- Holds a shovel's shaft, or one arm of its grip, behind the blade.
- Datum: centre of the mouth, depth measured inward.
- Both inserts are ovals, 35.6 x 25.4 mm, with long sides dished 2 mm and corner radii of 5.7 mm. Each has a sprung 8 mm button at one end of the long axis, standing 3 mm proud.
- The arm's collar stops on the mouth with its button 43 mm deep. The shaft's tip lies 45 mm beyond its button and stops on a plate across the far end.
- Inserting must press the button in without a thumb; a gloved thumb releases it from behind.
- The blade's ridge is an aluminium channel, its roof 20.3 mm in front of the axis, its flanks about 35.5 mm apart 8 mm behind it.
- Loads: 220 N m at the mouth, 1,000 N of pull on the button.
- Ice and wet snow; 20,000 a year.

One catch hole can serve both inserts if it lies 43 mm deep and the socket is 43 + 45 = 88 mm long. The section is constant, so I saw it from a 6061 extrusion and bring it to T6 after it is welded to the blade.

The bore has 0.3 mm of play a side, against ice. Walls are 1.7 mm, but the back swells to 4.8 mm to roof a ramp. This groove is 10 mm wide, slopes at 10° and is 3.6 mm deep at the mouth, so it takes in a button that stands 3 mm proud and cams it down. Two lips, 2.5 mm thick and 35 mm across, reach the ridge's flanks for welding.

A 20 mm long flat milled across the back leaves 1.4 mm of wall, so the button stands 1.3 mm above it for the thumb. In the 9 mm hole the pull bears 1,000 / (8 × 1.4) = 89 MPa.

The part in FreeCAD (millimetres):

```python
"""Socket."""

import math

import FreeCAD as App
import Part
from FreeCAD import Vector

SKIN = OVAL_L, OVAL_W, LOBE_X = 35.6, 25.4, 9.6
DISH, LOBE_Y = 2, 7
OUTER_TO = 559
BLADE_LOCK_AT = 521
SOCKET_L = 88
SOCKET_WALL = 1.7
SOCKET_PLAY = 0.3
SOCKET_HOLE = 9
BACK = BACK_L, _, _ = 45.8, 30.6, LOBE_X  # from lip to lip the wall swells to roof the ramp
LIP_X, LIP_SPAN, LIP_T = 8, 35, 2.5  # weld lips, by which alone it sits between the ridge's flanks
RAMP_ANGLE, RAMP_DEPTH, RAMP_W, RAMP_R = 10, 3.3, 10, 3  # a flat groove that opens wider and higher than a button stands
THUMB_W, THUMB_WALL = 20, 1.4  # the flat across the back, where a gloved thumb presses the button
NOSE_L = 7
SOCKET_BORE = OVAL_L / 2 + SOCKET_PLAY
SOCKET_LOCK_AT = SOCKET_L - (OUTER_TO + NOSE_L - BLADE_LOCK_AT)  # from the mouth, with the shaft's tip on the plate at the far end: one hole serves both inserts


def sin(degrees):
    return math.sin(math.radians(degrees))


def cos(degrees):
    return math.cos(math.radians(degrees))


def oval(sizes, depth=0.0, dish=DISH):
    """The section that lies depth inside an oval; a negative dish crowns the long sides."""
    length, width, lobe = sizes
    r, bulge = width / 2 - LOBE_Y - depth, (length - width) / 2 + LOBE_Y - lobe
    end = 2 * math.degrees(math.atan(bulge / LOBE_Y))
    side = 90 + 2 * math.degrees(math.atan(dish / lobe))
    a, b, c = [(lobe + r * cos(t), LOBE_Y + r * sin(t)) for t in (end, (end + side) / 2, side)]
    tip, waist = length / 2 - depth, LOBE_Y + r - dish
    points = [
        Vector(x, y, 0)
        for x, y in (
            (a[0], -a[1]),
            (tip, 0),
            a,
            b,
            c,
            (0, waist),
            (-c[0], c[1]),
            (-b[0], b[1]),
            (-a[0], a[1]),
            (-tip, 0),
            (-a[0], -a[1]),
            (-b[0], -b[1]),
            (-c[0], -c[1]),
            (0, -waist),
            (c[0], -c[1]),
            (b[0], -b[1]),
            (a[0], -a[1]),
        )
    ]
    arcs = [Part.Arc(*points[i:i + 3]).toShape() for i in range(0, len(points) - 1, 2)]
    return Part.Face(Part.Wire(arcs))


def rounded_bar(length, width, height, radius, corner):
    """A box from its lowest corner, with its upright edges rounded."""
    bar = Part.makeBox(length, width, height, corner)
    return bar.makeFillet(radius, [e for e in bar.Edges if e.BoundBox.ZLength > height / 2])


along = Vector(0, 0, SOCKET_L)
back = oval(BACK).extrude(along).common(
    Part.makeBox(BACK_L, BACK_L, SOCKET_L, Vector(LIP_X, -BACK_L / 2, 0))
)
lips = rounded_bar(LIP_T, LIP_SPAN, SOCKET_L, 0.8, Vector(LIP_X - LIP_T / 2, -LIP_SPAN / 2, 0))
# presses a button in; tilted about the mouth's centre, which makes it 3.6 deep there
ramp = rounded_bar(
    RAMP_W,
    RAMP_W,
    2 * SOCKET_LOCK_AT,
    RAMP_R,
    Vector(SOCKET_BORE + RAMP_DEPTH - RAMP_W, -RAMP_W / 2, -SOCKET_LOCK_AT),
)
ramp.rotate(Vector(0, 0, 0), Vector(0, 1, 0), -RAMP_ANGLE)

thumb = Vector(SOCKET_BORE + THUMB_WALL, 0, SOCKET_LOCK_AT)
flat = Part.makeBox(BACK_L, OVAL_W, THUMB_W, thumb - Vector(0, OVAL_W / 2, THUMB_W / 2))
hole = Part.makeCylinder(SOCKET_HOLE / 2, OVAL_L / 2, thumb, Vector(-1, 0, 0))

socket = (
    oval(SKIN, -SOCKET_PLAY - SOCKET_WALL)
    .extrude(along)
    .fuse(back)
    .fuse(lips)
    .removeSplitter()
    .cut(oval(SKIN, -SOCKET_PLAY).extrude(along))
    .cut(ramp)
    .cut(flat)
    .cut(hole)
    .removeSplitter()
)

result = socket
Part.show(result)
```
